- Double-acting piston for a gripper, 13 mm stroke, up to 7 bar: 880 N up, 772 N down.
- Datum: z 0 is the lower stop, a flat ring from Ø30 to Ø39.9. Inside it is a dish 4.6 deep.
- Cylinder: 40 mm bore, roof at z 19.9. The seal must stay between z 1.1 and 17.6: an air hole opens in the wall below, and the bore widens to Ø42 above. From the roof hangs a Ø21 boss, down to z 14.9, which is the upper stop.
- Rod: Ø13.95 with its shoulder at z 1.9 when down, then a Ø9.96 spigot 2.1 long with an M6 thread. A countersunk M6 x 12 bolt comes from below at 4 kN. The shoulder's flat face ends at Ø13.26. The joint must be airtight.
- The rod is guided in the boss; the piston must not rub on the bore.
- Greased, -5 to 60 °C, 1,000 a year.

Everything here is round, so it is turned from bar, with rim, seal groove, cup and rod socket cut in one chucking to keep them concentric. Outside the spigot seal's seat, the rod's shoulder bears on 27 mm². The bolt loads that with 4,000 / 27 = 150 MPa, which is why the aluminium is strong 7075-T6. It is anodised.

The rim is 39.75 across, 0.125 a side off the bore, and 5.6 thick. Its groove, 35.75 across and 3.1 wide, squeezes a 35.6 x 2.4 O-ring by 11%.

A Ø22 cup, 3.7 deep, swallows the boss, so the stop costs little height. Below, a Ø28 hub drops 4.3 into the dish and stays 0.3 off its floor; it gives the bolt's countersink the depth it needs. A small seat round the socket holds a 10 x 1 ring that seals the spigot.

The model, in FreeCAD:

```python
"""Piston."""

import FreeCAD as App
import Part
from FreeCAD import Vector

PISTON_STROKE = 13
EDGE = 0.3  # broken edges and lead-ins
RECESS_DEPTH = 5.4
BORE = 40  # H7, fine bored in line with the rod's guide; both are honed smooth after anodising, to Ra 0.4
BOSS_D, BOSS_Z = 21, 21.5  # hangs from the roof, lengthens the rod's guide and is the piston's upper stop
PILOT_H = 1.2
SEAT_Z = RECESS_DEPTH + PILOT_H  # the piston's lower stop, the brief's z 0; this and BOSS_Z are heights above the gripper's base
PISTON_D, PISTON_T = BORE - 0.25, 5.6  # the rod's guide carries it, so that only its seal touches the cylinder
CUP_D, CUP_Z = BOSS_D + 1, BOSS_Z - PISTON_STROKE - SEAT_Z  # takes the body's boss
HUB_D, HUB_H = 28, 4.3  # dips into the end cover's dish
PISTON_GROOVE_D, PISTON_GROOVE_W = 35.75, 3.1  # for the ring BS 4518 0356-24, squeezed 11%
SPIGOT_D = 10
SOCKET_DEPTH = 2.3
RING_SEAT_D, RING_SEAT_DEPTH = 11.6, 1.2
BOLT_HOLE_D = 6.6
BOLT_SINK_D = 13.6

# Grooved rim on a sunken hub, with a socket for the rod
outline = [
    # countersunk bolt hole
    (BOLT_SINK_D / 2, -HUB_H),
    (BOLT_HOLE_D / 2, -HUB_H + (BOLT_SINK_D - BOLT_HOLE_D) / 2),
    (BOLT_HOLE_D / 2, CUP_Z - SOCKET_DEPTH),
    # socket and ring seat
    (SPIGOT_D / 2, CUP_Z - SOCKET_DEPTH),
    (SPIGOT_D / 2, CUP_Z - RING_SEAT_DEPTH),
    (RING_SEAT_D / 2, CUP_Z - RING_SEAT_DEPTH),
    (RING_SEAT_D / 2, CUP_Z - EDGE / 2),
    ((RING_SEAT_D + EDGE) / 2, CUP_Z),
    # cup
    (CUP_D / 2, CUP_Z),
    (CUP_D / 2, PISTON_T - EDGE),
    (CUP_D / 2 + EDGE, PISTON_T),
    # rim and its groove
    (PISTON_D / 2 - EDGE, PISTON_T),
    (PISTON_D / 2, PISTON_T - EDGE),
    (PISTON_D / 2, (PISTON_T + PISTON_GROOVE_W) / 2),
    (PISTON_GROOVE_D / 2, (PISTON_T + PISTON_GROOVE_W) / 2),
    (PISTON_GROOVE_D / 2, (PISTON_T - PISTON_GROOVE_W) / 2),
    (PISTON_D / 2, (PISTON_T - PISTON_GROOVE_W) / 2),
    (PISTON_D / 2, EDGE),
    (PISTON_D / 2 - EDGE, 0),
    # hub
    (HUB_D / 2, 0),
    (HUB_D / 2, -HUB_H + EDGE),
    (HUB_D / 2 - EDGE, -HUB_H),
]
points = [Vector(r, 0, z) for r, z in outline]
profile = Part.Face(Part.makePolygon(points + points[:1]))
piston = profile.revolve(Vector(0, 0, 0), Vector(0, 0, 1), 360)

result = piston
Part.show(result)
```
